The face-curtain firing handle sits on top of the head box of our 1/32 ejection seat model: two pull loops that stand forward, clear of everything, side by side. It is the first thing people notice and the first thing they knock.

It is glued on a flat deck, 7.4 mm wide, that runs 3.3 mm rearward from the head box's front edge; folded cloth begins there. At this scale the loops span 10 to 14 mm and reach 6 to 9 mm ahead of the front edge. Their outer parts droop past the head box's sides, 3.7 mm from the centre.

A paint brush presses 0.05 N on the front of a loop, and the loop must spring back. No thicker than 0.2 mm. The part on the deck should look woven. 400 a year.

Springing back under the brush decides this part. It is half-hard brass, laser cut in one piece and not annealed, so the loops keep their strength.

Each loop is a band 0.4 mm wide. Its front lies 6.4 mm from the cross bar. If one arm takes all the load, 0.15 mm foil sees 0.05 x 6.4 / (0.4 x 0.15² / 6) = 213 MPa, against a yield of about 350. Foil of 0.10 mm would reach 480 and stay bent.

Loops cannot be glued, so a top plate of 6 x 3.3 mm fills the deck up to the cloth and gives about 18 mm² of glue. A cross bar, 0.9 mm deep, joins it to both loops.

The loops span about 12 mm. Two bends, 3.7 mm from the centre, droop their outer parts by 22°. Two rows of nine slanted marks, engraved 0.04 mm deep, give the plate its weave.

The part in CadQuery (millimetres):

```python
"""Upper handle. Top plate, cross bar and two loops, which droop outward. Its y runs across the seat and its x forward, once the last line has turned it.
The origin lies in the middle, at the height of the deck, 8 mm ahead of the head box's front edge."""

from math import cos, radians, sin, tan
import cadquery as cq

FOIL = 0.15  # thickness of the brass; cut by laser, not etched
HEAD_W = 7.4
DECK_Y = (8, 11.3)
BEND_R = 1
ETCH_W, ETCH_DEPTH = 0.3, 0.04  # relief engraved by laser, not half etched
REACH = 15  # past every edge of the handle
LOOP_BAR = 0.4
PLATE_W, BAR_W, BAR_D, DROOP = 6, 7.2, 0.9, 22
WEAVE_L, WEAVE_PITCH, WEAVE_TURN = 0.8, 0.6, 60  # texture of the top plate, in two rows
TOP_FIELDS = 2
TOP_WEAVES = 9
DROP = HEAD_W / 2 * tan(radians(DROOP))
LOOP = [(1.9, 7.2), (3.2, 7.7), (5, 6.8), (6.1, 4.3), (5.5, 1.5), (3.8, 0.7), (2.2, 2.4), (1.7, 5.2)]

# The bend starts at bend_x; its centre lies BEND_R below the foil
bend_x = HEAD_W / 2 - (BEND_R + FOIL / 2) * tan(radians(DROOP / 2))
end_z = FOIL / 2 - DROP
end_h = FOIL / cos(radians(DROOP))


def on_bend(radius, angle):
    """A point of the bend, at an angle from its top."""
    return bend_x + radius * sin(radians(angle)), radius * cos(radians(angle)) - BEND_R


half = (
    cq.Workplane("XZ")
    .moveTo(0, 0)
    .lineTo(bend_x, 0)
    .threePointArc(on_bend(BEND_R, DROOP / 2), on_bend(BEND_R, DROOP))
    .lineTo(HEAD_W, end_z - end_h / 2)
    .lineTo(HEAD_W, end_z + end_h / 2)
    .lineTo(*on_bend(BEND_R + FOIL, DROOP))
    .threePointArc(on_bend(BEND_R + FOIL, DROOP / 2), (bend_x, FOIL))
    .lineTo(0, FOIL)
    .close()
    .extrude(-REACH)
)
foil = half.union(half.mirror("YZ"))

# The outline, as a tall prism that trims the foil
below = (0, 0, -REACH)
loop = cq.Workplane("XY", origin=below).spline(LOOP, periodic=True, makeWire=True).extrude(2 * REACH)
opening = (
    cq.Workplane("XY", origin=below)
    .spline(LOOP, periodic=True, makeWire=True)
    .offset2D(-LOOP_BAR)
    .extrude(2 * REACH)
)
loop = loop.cut(opening)
plate = (
    cq.Workplane("XY", origin=below)
    .moveTo(0, sum(DECK_Y) / 2)
    .rect(PLATE_W, DECK_Y[1] - DECK_Y[0])
    .extrude(2 * REACH)
)
bar = (
    cq.Workplane("XY", origin=below)
    .moveTo(0, DECK_Y[0] - BAR_D / 2)
    .rect(BAR_W, BAR_D)
    .extrude(2 * REACH)
)
outline = plate.union(bar).union(loop).union(loop.mirror("YZ"))

weaves = (
    cq.Workplane("XY", origin=(0, sum(DECK_Y) / 2, FOIL))
    .rarray(WEAVE_PITCH, TOP_FIELDS, TOP_WEAVES, 2)
    .slot2D(WEAVE_L, ETCH_W, WEAVE_TURN)
    .extrude(-ETCH_DEPTH)
)

result = foil.intersect(outline).cut(weaves).rotate((0, 0, 0), (0, 0, 1), 90)
```
